An output bevel gear for the differential of a toy car. It carries 0.2 N m to one wheel. Datum: the point where all the gears' axes meet; z runs outward along this gear's axis.

- Meshes at 90° with two straight-toothed spider gears of 10 teeth, module 0.8, pitch cone 35.5° from their axis. They share the torque.
- Turns in a plastic cage: thrust face at z 5.7, then a bore of 7.45 mm that narrows by 1° a side up to z 10.7. The teeth's room is 14.2 mm across, but only 12.7 mm between the two flats that back the spider gears.
- Drives a steel shaft, which slides in from outside. Its end is a hexagon, 4.2 mm across flats, from z 2.4 to 11.
- Greased for life.
- 100,000 a year are needed.

The spiders' cone leaves 54.5° for this gear, which means 14 teeth and a pitch diameter of 11.2 mm.

The teeth are only 2.2 mm wide. At their mean radius of 4.7 mm, 0.2 N m over two meshes is 21 N each, or about 55 MPa at the root with the load at mid-height. That is close to where acetal yields. Zinc has ample reserve, and die casting gives finished teeth without cutting.

Behind the teeth, a 7.2 mm hub runs out to z 10.5. It is the gear's bearing in the cage, tapered by 1° to match the bore and to leave the die. It also lengthens the hold on the shaft's hexagon to 7 mm, with about 1 mm of metal left over the corners.

The hexagonal hole is 4.26 mm across flats at the outer end and 4.40 at the inner, as draft for its core. The gear's back lies at z 5.6, 0.1 mm off the thrust face.

The model, in build123d:

```python
"""Side gear."""

import math
from build123d import *

SHAFT_HEX = 4.2
COARSE = 0.8
SIDE_T = 14
SPIDER_T = 10
DIFF_BACK = 5.7
SIDE_HUB, SIDE_END = 7.2, 10.5  # with its hub, the gear holds 7 mm of the shaft's hexagon
SUB = Mode.SUBTRACT


def polar(r, degrees, origin=(0, 0)):
    return origin[0] + r * math.cos(math.radians(degrees)), origin[1] + r * math.sin(math.radians(degrees))


def tan(degrees):
    return math.tan(math.radians(degrees))


def XY(z):
    return Plane.XY.offset(z)


def rod(d, a, b, draft=0.0, mode=Mode.ADD):
    """A round boss or pin from a to b, d across at a and narrower toward b by the draft."""
    way = Vector(b) - Vector(a)
    plane = Plane(a, z_dir=way)
    add(Solid.make_cone(d / 2, d / 2 - way.length * tan(draft), way.length, plane) if draft else Solid.make_cylinder(d / 2, way.length, plane), mode=mode)


def outline(plane, points, r=0.0):
    """A closed figure of straight lines, its corners rounded by r; a point's third number rounds that corner alone."""
    plain = [point[:2] for point in points]
    face = Face(Wire.make_polygon(plain))
    face = face if face.normal_at().Z > 0 else Face(Wire.make_polygon(plain[::-1]))
    for u, v, radius in (point for point in points if len(point) == 3):
        face = face.fillet_2d(radius, face.vertices().sort_by_distance((u, v, 0))[:1])
    return plane * (face.fillet_2d(r, face.vertices()) if r else face)


def hexagon(plane, flats):
    return outline(plane, [polar(flats / math.sqrt(3), 60 * k) for k in range(6)])


def spun(points, mode=Mode.ADD, plane=Plane.XZ, r=0.0):
    """Revolves a figure of (radius, height) points about the plane's second axis."""
    revolve(outline(plane, points, r), Axis(plane.origin, plane.y_dir), mode=mode)


CUP_END = 2.4


def bevel(count, mate, back):
    """A straight bevel whose cone has its apex at the origin, with its back at z = back."""
    pitch, height = COARSE * count / 2, COARSE * mate / 2
    cone = math.atan2(pitch, height)
    c, s = math.cos(cone), math.sin(cone)
    tooth = [(-1.15, 0.62), (0, 0.66), (0.8, 0.24)]  # height over the pitch cone and half thickness, in modules
    flank = [((pitch + COARSE * h * c) * height / (height - COARSE * h * s), math.degrees(COARSE * w / (pitch + COARSE * h * c))) for h, w in tooth]
    points = [polar(r, 360 * k / count + a) for k in range(count) for r, a in [(r, -a) for r, a in flank] + flank[::-1]]
    on_cone = lambda f, h: (f * (pitch + COARSE * h * c), f * (height - COARSE * h * s))
    with BuildPart() as gear:
        loft([outline(XY(height * f), [(x * f, y * f) for x, y in points]) for f in (0.5, back / height)], ruled=True)
        spun([(0, on_cone(0.68, -1.2)[1]), on_cone(0.68, -1.2), on_cone(0.68, 1), on_cone(1, 1), on_cone(1, -1.5), (on_cone(1, -1.5)[0], back), (0, back)], Mode.INTERSECT)
    return gear.part


SIDE_BACK = DIFF_BACK - 0.1

with BuildPart() as gear:
    add(bevel(SIDE_T, SPIDER_T, SIDE_BACK))
    rod(SIDE_HUB, (0, 0, SIDE_BACK), (0, 0, SIDE_END), 1)
    loft([hexagon(XY(z), SHAFT_HEX + play) for z, play in ((SIDE_END, 0.06), (CUP_END, 0.22))], mode=SUB)

result = gear.part
```
